A robot's compartment door is a hollow box that sinks 260 mm, and this part stands inside it and carries its drive. Heights are from the steel deck it stands on.

Two profile rails, 300 mm long, 12 wide and centred at 190 mm height, lie 101 mm to each side; their holes take M3. The belt motor's shaft is 58 mm to the right at 30 mm height, and the idler, which must tension the belt, is near 350. The rails' mounting face is 135 mm in front of the tower's axis. The side frames' front faces are 105 mm in front, with M4 nuts 158 mm to each side at 49 and 126 mm height. When sunk, the door's back comes down to 148 mm height, close behind the part.

The deck has three M6 nuts 118 mm in front of the tower's axis: 100 and 50 mm to the left, and 100 mm to the right. The motor takes four M4 screws, 30 mm apart across and 48 mm in height, centred 11 mm above its shaft. The part also carries a depth camera on two M3 screws at 236 mm height, two door sensors on the left, four rubber buffers that stop the carriages, and two cable grommets.

A 50 N push on the shut door acts at 554 mm height. 2,000 a year.

The rails need one flat, stiff face, and the sunk door leaves little depth behind it. The mast is a shallow channel in 3.04 mm S235, cut by laser and bent, which is thick enough to tap M3 for the rail screws.

Below 139 mm its sides run back and out as wings, screwed to the side frames. Above that they are cut to 17.5 mm depth, so the door's back can pass. This upper part is a cantilever. The push gives 50 × 428 = 21,400 N mm at the top wing screws. With a second moment of about 8,000 mm⁴ and the flange tips 15 mm from the neutral line, that is 40 MPa.

Four reamed 3 mm holes take dowels, and each rail is pushed against two of them, so the rails come out parallel without adjustment. The idler sits in a slot, 5.5 by 12 mm, that tensions the belt. A foot turned back 27.5 mm stands on the deck.

The part in CadQuery (millimetres):

```python
"""Door mast. z = 0 is the floor, 196 below the deck's top; y = 0 is the tower's axis, and the door faces -y."""

import cadquery as cq


def mirrored(points):
    """Each point, and its twin at -x."""
    return [(side * p[0], *p[1:]) for side in SIDES for p in points]


def corners(w, h, x=0, y=0):
    return [(x + i * w / 2, y + j * h / 2) for i in SIDES for j in SIDES]


FAR = 1200  # reach of cutting bodies
SIDES = (1, -1)
THICK = 3.04
CLEAR = {3: 3.4, 4: 4.5, 5: 5.5, 6: 6.6}
CLINCH = {3: (4.2, 6.3, 1.5), 4: (5.4, 7.9, 2), 6: (8.7, 11, 4)}  # shank, body, height
DECK_Z = 196
BUFFER_D = 15
FRAME_YS = (-105, 45)
FRAME_LIP_X = 168
SHELF_Z = 537
CAMERA_SCREW_X = 22.5
CAMERA_AT = (-8, 432)
CAMERA_SCREWS = [(CAMERA_AT[0] + side * CAMERA_SCREW_X, CAMERA_AT[1]) for side in SIDES]
STROKE = 260
MAST_Y, MAST_HALF, MAST_TOP, MAST_FEET = -135, 120, 562, [(-100, -118), (-50, -118), (100, -118)]
MAST_BACK = MAST_Y + THICK
WING_TOP, WING_SCREWS = 335, mirrored([(158, 245), (158, 322)])  # the mast stands inside the sinking door, and is tied to the frames below it
RAIL_X = 101
RAIL_L = 300
RAIL_PITCH = 25
RAIL_HOLES = 12
CARRIAGE_L = 34.7
CARRIAGE_Z = 516
RAIL_Z, RAIL_END = CARRIAGE_Z - STROKE / 2, 8
RAIL_SCREW_ZS = [RAIL_Z - RAIL_L / 2 + RAIL_END + k * RAIL_PITCH for k in range(0, RAIL_HOLES, 2)]
RAIL_W, DOWEL_D = 12, 3
RAIL_DOWELS = corners(2 * RAIL_X - RAIL_W - DOWEL_D, 240, 0, RAIL_Z)  # reamed in one jig; each rail is pushed against two
END_STOP_X = 89  # beside the rail, which runs on past the stopped carriage
END_STOPS = mirrored([(END_STOP_X, RAIL_Z + side * (STROKE + CARRIAGE_L + BUFFER_D) / 2) for side in SIDES])
BELT_X = 58
BELT_PITCH = 3
BELT_TEETH = 237
PULLEY_TEETH = 24
MOTOR_Z = 226
BELT_SPAN = (BELT_TEETH - PULLEY_TEETH) * BELT_PITCH / 2
IDLER_Z = MOTOR_Z + BELT_SPAN
MOTOR_SCREWS = corners(30, 48, BELT_X, MOTOR_Z + 11)
SENSOR_SCREW_XS = (-74, -64)
SENSOR_LEAD = 8.5  # a sensor finds the carriage's steel just before the buffer, and the door creeps on from there
SENSOR_ZS, MAST_GROMMETS = (CARRIAGE_Z + SENSOR_LEAD, CARRIAGE_Z - STROKE - SENSOR_LEAD), [(-10, 308), (-36, 272)]

x, y, foot, wing = MAST_HALF - THICK / 2, MAST_Y + THICK / 2, DECK_Z + THICK, FRAME_YS[0] - THICK

# channel with a wing on each side; bends are THICK inside, 2 * THICK outside
half = [
    (MAST_HALF, MAST_Y),
    (MAST_HALF, wing),
    (FRAME_LIP_X - 1, wing),
    (FRAME_LIP_X - 1, FRAME_YS[0]),
    (MAST_HALF - THICK, FRAME_YS[0]),
    (MAST_HALF - THICK, MAST_BACK),
]
channel = (
    cq.Workplane("XY", origin=(0, 0, DECK_Z + 30))
    .polyline(half + [(-u, v) for u, v in half[::-1]])
    .close()
    .extrude(SHELF_Z - 10 - (DECK_Z + 30))
    .edges("|Z exc (<X or >X or <Y or >Y)")
    .fillet(THICK)
    .edges("(|Z and (<Y or >Y)) exc (<X or >X)")
    .fillet(2 * THICK)
)

# the wings end at WING_TOP
opening = cq.Workplane("XY").box(FAR, 100, 400).edges("|X").fillet(3).translate((0, y + 66, WING_TOP + 200))

# front panel and its foot
panel = (
    cq.Workplane("YZ", origin=(7 - x, 0, 0))
    .polyline([
        (y + 26, DECK_Z),
        (MAST_Y, DECK_Z),
        (MAST_Y, MAST_TOP),
        (MAST_BACK, MAST_TOP),
        (MAST_BACK, foot),
        (y + 26, foot),
    ])
    .close()
    .extrude(2 * (x - 7))
    .edges("|X exc (<Y or >Y or <Z or >Z)")
    .fillet(THICK)
    .edges("|X and <Y and <Z")
    .fillet(2 * THICK)
)

mast = channel.cut(opening).union(panel)
mast = mast.cut(cq.Workplane("XY", origin=(0, 0, DECK_Z)).pushPoints(MAST_FEET).circle(CLEAR[6] / 2).extrude(THICK))
mast = mast.cut(cq.Workplane("XZ", origin=(0, FRAME_YS[0], 0)).pushPoints(WING_SCREWS).circle(CLEAR[4] / 2).extrude(THICK))

for diameter, centres in (
    (3, mirrored([(RAIL_X, z) for z in RAIL_SCREW_ZS]) + [(u, z) for u in SENSOR_SCREW_XS for z in SENSOR_ZS]),
    (DOWEL_D, RAIL_DOWELS),
    (CLINCH[4][0], END_STOPS),
    (CLEAR[4], MOTOR_SCREWS),
    (CLEAR[3], CAMERA_SCREWS),
    (14, [(BELT_X, MOTOR_Z)]),
    (20, MAST_GROMMETS),
):
    mast = mast.cut(cq.Workplane("XZ", origin=(0, MAST_BACK, 0)).pushPoints(centres).circle(diameter / 2).extrude(THICK))

# the slot tightens the belt
slot = (
    cq.Workplane("XZ", origin=(BELT_X, MAST_BACK, IDLER_Z))
    .rect(CLEAR[5], 12)
    .extrude(THICK)
    .edges("|Y")
    .fillet(2.5)
)

result = mast.cut(slot)
```
